Insulating carrier for the live parts of a 380 V socket box; air inside may reach 90 °C. Datum: box centre seen from the plug side, and the seat plane under the contacts.

- Seven contacts, 7 mm along the blade, 6.2 mm across it and 12.5 mm high. Each has a 3.2 × 0.5 mm tag, 5.4 mm off its axis, passing backward. Places, with tag directions anticlockwise from up: single-phase, from (−27, −3): (0, 10.3) 0°, (6.84, −3.95) 150°, (−6.84, −3.95) 30°; three-phase, from (25, −3): (0, 7.5) and (±8.75, 0) 0°, (0, −10) 90°.
- Four fuse holders at x = −1, heights 11, 1, −9, −19, with 3.2 × 0.5 mm tags 9.5 mm either side.
- Box cavity 89.1 × 49.1 mm just behind the seat; face plate 20.5 mm ahead of the seat, box floor 8.5 mm behind. Screws, 2.9 mm, at (±39.5, ±19.5), run through tubes of the face plate that end at the seat, into bosses of the box that end 2 mm behind it. Ledges of the box end there too, beyond x = ±38 at heights 4 and −10.
- A neck 32 mm wide comes down to height 16, bringing five leads. The box hangs from it by two bosses, 6.2 mm across, at (±12, 19.5); they rise from the floor to 1 mm ahead of the seat.
- Wires are 3 mm across; long ones need holding at the back.

Plug pushes must not bend it. No side cores; 20,000 a year.

PBT with 30 % glass stays stiff at 90 °C and insulates. It must be a flame-retardant V0 grade, since the plain one burns on once a hot joint has lit it. Every opening runs along the mould's pull.

The base is a plate 88.6 × 48.6 × 2 mm, cut away round the neck, with a further notch 1.8 mm deep where the leads bend out. Four holes let the face screws clamp it.

Each contact has its own well, 20.3 mm high with walls 1.2 mm thick at the rim, stopping 0.2 mm short of the face plate. A bent leg therefore cannot reach the next pole. Tag slots are 3.15 mm wide for a 3.2 mm tag, so the contacts stay put during soldering. The fuse holders' tags pass through slots of 3.2 × 1 mm.

On the back stand five forks, 6.5 mm tall, with slots 2.8 mm wide that pinch a 3 mm wire. They reach the box's floor, which closes them, and so they also prop the plate against the push of a plug.

The part in build123d (millimetres):

```python
"""Contact block. A plate that the face screws clamp, with a well for each contact, slots that grip the tags, and forks for the wires.

The origin is the box's centre. The seat plane lies at y = -6, the plug comes from +y, z is up, and +x points left as seen from the plug side.
Contacts and fuses are therefore placed on backward planes, whose x is the brief's; the x of FORKS runs the other way.
"""

import math
from build123d import *

CORE_DRAFT = 0.6
CARRIER_WALL = 2
NECK_L = 32
NECK_LOW = -18
NECK_MOUTH = (17.6, 7.5)
SCREW_HOLE = 3.2
BOX_W = 33
BOX_H = 54
BOX_WALL = 2
BOX_GAP = 7
FACE_SCREW = (39.5, 19.5)
FACE_PLAY = 0.2
BOX_Z = -BOX_GAP - BOX_H / 2
FACE_Y = BOX_W / 2 - BOX_WALL
CORNERS = [(x * FACE_SCREW[0], z * FACE_SCREW[1]) for z in (1, -1) for x in (-1, 1)]
SINGLE_X, THREE_X, OUTLET_Z, SPLAY, BLADE_R = -27, 25, -3, 30, 7.9
SPLAY_X, SPLAY_Z = BLADE_R * math.cos(math.radians(SPLAY)), -BLADE_R * math.sin(math.radians(SPLAY))
SINGLE = {"E1": (0, 10.3, 0), "L": (SPLAY_X, SPLAY_Z, 180 - SPLAY), "N": (-SPLAY_X, SPLAY_Z, SPLAY)}
THREE = {"E3": (0, 7.5, 0), "L1": (-8.75, 0, 0), "L2": (0, -10, 90), "L3": (8.75, 0, 0)}  # GB 1003, 440 V 16 A
BLADES = {name: (middle + u, OUTLET_Z + v, turn)
          for middle, outlet in ((SINGLE_X, SINGLE), (THREE_X, THREE)) for name, (u, v, turn) in outlet.items()}
CLIP_T = 0.5
TAG_Y = 5.4
TAG_W = 3.2
TAG_SLOT = (TAG_W - 0.05, 1.8)  # the tag's edges bite into the block
WELL = (7, 10.6)
WELL_SHIFT = 0.85
WELL_WALL = 1.2
WELL_FLOOR = -6
BLOCK, BLOCK_T, WELL_TIE, TIE_RISE, LEAD_NOTCH = (88.6, 48.6), 2, (15, 2), 4.2, 1.8
FUSE_X = (SINGLE_X + THREE_X) / 2
FUSE_TOP = 11
FUSE_PITCH = 10
FUSES = {name: (FUSE_X, FUSE_TOP - n * FUSE_PITCH) for n, name in enumerate(("L", "L1", "L3", "L2"))}
HOLDER_TAG_X = 9.5
HOLDER_SLOT = (1, TAG_W)
WIRE_GRIP = 2.8
FAR_LAYER = -12.9
FORK, FORK_R = (5.6, 2), 0.5  # forks on the block's back grip the long wires and prop the block; the box's floor closes them
FORKS = {"L2": (-3.5, -11, -70), "N": (19, -5, -5), "L3": (-23, -6, 160), "L": (34, 11, -85), "PE": (-8.5, 6, 180)}  # x, z, heading


def frontward(y):
    """Sketch plane at y that looks toward -y, away from the plug."""
    return Plane.XZ.offset(-y)


def backward(y):
    """Sketch plane at y that looks toward +y, to the plug."""
    return Plane((0, y, 0), x_dir=(-1, 0, 0), z_dir=(0, 1, 0))


def pair(x, z):
    return [(-x, z), (x, z)]


def blade_places(names=BLADES):
    return [Location(BLADES[name][:2], BLADES[name][2]) for name in names]


def wire_slots(places):
    """Round-bottomed slots that pinch a wire which lies along each place's z; they open toward its y."""
    with BuildPart() as slots:
        with BuildSketch(*places):
            with Locations((0, WIRE_GRIP / 2)):
                SlotOverall(2 * WIRE_GRIP, WIRE_GRIP, rotation=90)
        extrude(amount=CARRIER_WALL, both=True)
    return slots.part


height = FACE_Y - WELL_FLOOR - FACE_PLAY
ease = 2 * height * math.tan(math.radians(CORE_DRAFT))
wells = [place * Pos(0, WELL_SHIFT) for place in blade_places()]
forks = [Location((x, z), turn + 90) for x, z, turn in FORKS.values()]
with BuildPart() as block:
    with BuildSketch(backward(WELL_FLOOR)):
        RectangleRounded(*BLOCK, BLOCK_T)
        with Locations((0, NECK_LOW - BOX_Z - FACE_PLAY)):
            RectangleRounded(NECK_L + BLOCK_T, BOX_H, BLOCK_T / 2, align=(Align.CENTER, Align.MIN), mode=Mode.SUBTRACT)
            SlotOverall(NECK_MOUTH[0], 2 * LEAD_NOTCH, mode=Mode.SUBTRACT)  # room for the leads' bend out of the neck
        with Locations(CORNERS):
            Circle(SCREW_HOLE / 2, mode=Mode.SUBTRACT)
        with Locations(blade_places()), Locations((0, TAG_Y + CLIP_T / 2 + FACE_PLAY / 4)):
            Rectangle(*TAG_SLOT, align=(Align.CENTER, Align.MAX), mode=Mode.SUBTRACT)
        with Locations(*FUSES.values()), Locations(pair(HOLDER_TAG_X, 0)):
            Rectangle(*HOLDER_SLOT, mode=Mode.SUBTRACT)
    extrude(amount=-BLOCK_T)
    with BuildSketch(backward(WELL_FLOOR)):
        with Locations(wells):
            Rectangle(*[size + 2 * WELL_WALL + ease for size in WELL])
        with Locations((SINGLE_X, OUTLET_Z + TIE_RISE)):  # a web ties the earth well to its neighbours
            Rectangle(*WELL_TIE)
    extrude(amount=height, taper=CORE_DRAFT)
    with BuildSketch(backward(WELL_FLOOR)):
        with Locations(wells):
            Rectangle(WELL[0] - ease, WELL[1] - ease)
    extrude(amount=height, taper=-CORE_DRAFT, mode=Mode.SUBTRACT)
    with BuildSketch(frontward(WELL_FLOOR - BLOCK_T)):
        with Locations(forks):
            RectangleRounded(*FORK, FORK_R)
    extrude(amount=FACE_Y + WELL_FLOOR - BLOCK_T, taper=CORE_DRAFT)
    add(wire_slots([Location(frontward(FAR_LAYER)) * place * Rot(90, 0, 0) for place in forks]), mode=Mode.SUBTRACT)

result = block.part
```
